This is the visible shell of a ceiling fan's lamp, just under the turning wooden hub. It hides the fixings, backs the LED plate and takes away some of its heat. Datum: the hub's underside at the axis, z down.

- The hub is 180 mm across and turns; keep at least 2 mm from it.
- Blade screws turn with it, between 47 and 57 mm radius, and reach z = 6.4 mm. The plates above them reach 63 mm radius at z = 2 mm.
- A fixed holder's flat underside is at z = 11 mm, with M4 threads at 32 mm radius, 120° apart. A nut 24.2 mm across corners hangs below it on the axis.
- An LED plate of 132 mm diameter lies flat against the underside and gives off up to 18 W.
- A round diffuser, 175 mm across, enters from below and reaches up to z = 8.8 mm near its wall. The shell hides its rim.
- Painted to match the fan's body; 50,000 a year.

A flat top 3 mm below the hub would foul the blade screws, which reach down 6.4 mm. The middle is therefore sunk by 8 mm. That puts it against the holder at 11 mm, 4.6 mm below the screw heads. The flat of this dish has a radius of about 66 mm, so the whole 132 mm LED plate can lie on it and pass on heat. Outside the dish a cone rises to a narrow land, which closes the view to 3 mm under the hub.

The shell is 178 mm across. Inside its 0.8 mm wall the diffuser has 0.7 mm a side. The wall is 26 mm high and overlaps the diffuser by about 20 mm, which hides the rim.

DC01 sheet is deep-drawn and powder-coated, with 3.5 mm corner radii on the side that faces the hub. Inside the rim's corner that leaves 2.7 mm, or 3.4 thicknesses, which is enough for so shallow a draw: the blank is only about 1.3 times as wide as the shell. The floor has three 4.5 mm screw holes and a 28 mm centre hole that passes the nut.

CAD program (OpenSCAD, mm):

```openscad
// Light pan. z points down from the top of the land, which is 3 mm below the hub's underside.

$fn = 96;

PAN_D = 178;
PAN_H = 26;
PAN_R = 3.5;
PAN_T = 0.8;
DISH = 8;
DISH_R = 67;
LAND_R = 79;
LAMP_HOLE = 28;
LAMP_BOLT_R = 32;
CLEAR_M4 = 4.5;

function polar(r, angle) = [r * cos(angle), r * sin(angle)];
function around(count, start = 0) = [for (k = [0 : count - 1]) start + k * 360 / count];

LAMP_BOLTS = [for (a = around(3)) polar(LAMP_BOLT_R, a)];
LAMP_HOLES = [[LAMP_BOLTS, CLEAR_M4], [[[0, 0]], LAMP_HOLE]];

// The area above the outer line, run past the axis and the rim, with its corners rounded.
module rounded(outside, radius, over) {
    end = outside[len(outside) - 1];
    offset(r = -radius, $fn = 48) offset(delta = radius)
        offset(r = radius) offset(delta = -radius)
            polygon(concat(
                [[-over, outside[0][1]]],
                outside,
                [[end[0], end[1] + over], [-over, end[1] + over]]
            ));
}

// A deep-drawn shell, open toward +z, from its outer line [r, z].
module drawn(outside, thickness, radius) {
    end = outside[len(outside) - 1];
    over = 2 * radius + 2 * thickness;
    rotate_extrude($fn = 240)
        intersection() {
            difference() {
                rounded(outside, radius, over);
                offset(delta = -thickness) rounded(outside, radius, over);
            }
            translate([0, -over]) square([end[0] + over, end[1] + over]);
        }
}

function pan_line(height) =
    [[0, DISH], [DISH_R, DISH], [LAND_R, 0], [PAN_D / 2, 0], [PAN_D / 2, height]];

difference() {
    drawn(pan_line(PAN_H), PAN_T, PAN_R);

    for (holes = LAMP_HOLES, place = holes[0])
        translate(place) cylinder(d = holes[1], h = PAN_H);
}
```
